An underwater drone is trimmed for fresh or salt water by adding or removing two weights at its keel. This piece holds them.
- Weights: steel bars 76 long, 27 wide and 8 high, 122 g each. The lowest 3 mm is only 23 wide. Each has a 6 mm hole up through its middle.
- They lie across the drone, side by side, 29 mm between centres, with undersides 0.4 mm above the ground plane.
- Keel bay: 60 mm long fore and aft, open across the full width, ceiling 11 mm above the ground plane.
- The keel is split along the drone's middle. This piece is glued into the right half only, as the left half comes off.
- The user slides a weight in or out from the side with wet hands. A pin pushed up through its hole may be used for release.
- A weight must not fall out when the drone is tipped or dropped on deck; allow 10 g, about 12 N each.
- Sand and sea water get in.
- 300 a year.

Each weight must stay in without a screw, yet slide out when the user wants it. Its stepped section suggests a T slot, and its hole suggests a catch.

The rail is a 36 mm wide block with two T slots, each 0.2 mm clear of the weight all round so that it slides freely. Sand grains of 0.2 to 0.4 mm can still wedge there, so the slots, which are open below and at both ends, must be rinsed before a weight is moved. Lips 1.8 mm thick reach 1.8 mm under the weight's shoulders and carry the 12 N.

Over each slot a tongue 18 mm wide is cut free in the roof, thinning from 1.5 mm at its root to 0.9 mm. Its tapered nub drops up to 1 mm into the weight's hole, and a pin from below lifts it out. Its hold against 12 N endways is to be tested. A weight hanging on the lips has the nub only 0.6 mm in its hole, and the tongue, taken as 1.4 mm thick and at 1700 MPa, presses with 1700 × 18 × 1.4³ × 0.6 / (4 × 10.5³) = 10.9 N. The nub's flank, 1.1 mm high on 0.85 mm, makes that 10.9 × 1.1 / 0.85 = 14 N endways without friction. A tongue 8 mm wide would give only 14 × 8 / 18 = 6.2 N, about half of what is needed. Bending 1 mm at 10.5 mm from the root strains the tongue by 3 × 1.5 × 1 / (2 × 10.5²) = 2%, which PA12 takes repeatedly. The bay's ceiling leaves 1.3 mm above the tongue at the nub.

Laser sintering in PA12 makes slots, tongues and nubs in one piece.

CAD program (build123d, mm):

```python
"""Ballast rail. Two T slots across the keel, each with a sprung catch.

x: toward the drone's left, y: aft from its nose, z: up from the ground plane.
"""

from build123d import *

BOND = 0.08
BALLAST_Y, BALLAST_SIZE, BALLAST_NECK, BALLAST_STEP = (236, 265), (76, 27, 8), 23, 3  # together 213 g in water, the step from fresh to sea water
BAY_Y = (220.5, 280.5)
BAY_TOP = 11
CORE_WALL = 2.5


def block(x0, x1, y0, y1, z0, z1):
    return Solid.make_box(x1 - x0, y1 - y0, z1 - z0, Plane((x0, y0, z0)))


def rod(start, end, d, d_end=None):
    """A cylinder, or a cone that ends in d_end, between two points."""
    way = Vector(end) - Vector(start)
    plane = Plane(start, z_dir=way)
    return Solid.make_cone(d / 2, d_end / 2, way.length, plane) if d_end else Solid.make_cylinder(d / 2, way.length, plane)


def outline(*runs):
    """A closed wire in the XY plane: each run is a point or the points of a spline, and straight lines join them."""
    runs = [[Vector(*p) for p in (run if isinstance(run[0], (tuple, list)) else [run])] for run in runs]
    edges = []
    for run, after in zip(runs, runs[1:] + runs[:1]):
        if len(run) > 1:
            edges.append(Edge.make_spline(run))
        if (run[-1] - after[0]).length > 1e-6:
            edges.append(Edge.make_line(run[-1], after[0]))
    return Wire(edges)


def across(*levels):
    """A ruled loft along x through (x, side view) pairs."""
    return Solid.make_loft([Plane.YZ.offset(x) * wire for x, wire in levels], ruled=True)


def rounded_box(y0, y1, z0, z1, r):
    corners = [(y0, z0, 0), (y1, z0, 0), (y1, z1, 0), (y0, z1, 0)]
    face = Face(Wire.make_polygon(corners))
    return face.fillet_2d(r, face.vertices()).outer_wire()


def one(shape):
    """The largest solid of a cut."""
    return max(Compound(shape if isinstance(shape, list) else [shape]).solids(), key=lambda s: s.volume)


def web(view, x0=0, x1=CORE_WALL):
    return Solid.extrude(Face(Plane.YZ.offset(x0) * view), (x1 - x0, 0, 0))


BALLAST_Z = 0.4


def ballast_view(play=0):
    """The weight's T section in (y, z)."""
    (_, width, height), neck = BALLAST_SIZE, BALLAST_NECK / 2 + play
    half, step, top = width / 2 + play, BALLAST_STEP - play, height + play
    return outline((-neck, -9 * play), (neck, -9 * play), (neck, step), (half, step), (half, top), (-half, top), (-half, step), (-neck, step))


top, root = BALLAST_Z + BALLAST_SIZE[2] + 0.2, -10.5
with BuildPart() as rail:
    add(web(rounded_box(BAY_Y[0] + BOND, BAY_Y[1] - BOND, 1.4, BAY_TOP - BOND, 1), -18, 18))
    for y in BALLAST_Y:
        add(Pos(0, y, BALLAST_Z) * web(ballast_view(0.2), -30, 30), mode=Mode.SUBTRACT)
        add([block(root, 4.2, y - 10, y - 9, top - 1, 20), block(root, 4.2, y + 9, y + 10, top - 1, 20), block(3.2, 4.2, y - 10, y + 10, top - 1, 20)], mode=Mode.SUBTRACT)  # frees a tongue 18 wide, for 14 N endways
        add(across(*((x, rounded_box(y - 9.5, y + 9.5, top + thick, 20, 0.1)) for x, thick in ((root, 1.5), (4, 0.9)))), mode=Mode.SUBTRACT)
        add(rod((0, y, top - 1), (0, y, top + 0.1), 4.2, 5.9))

result = one(rail.part)
```
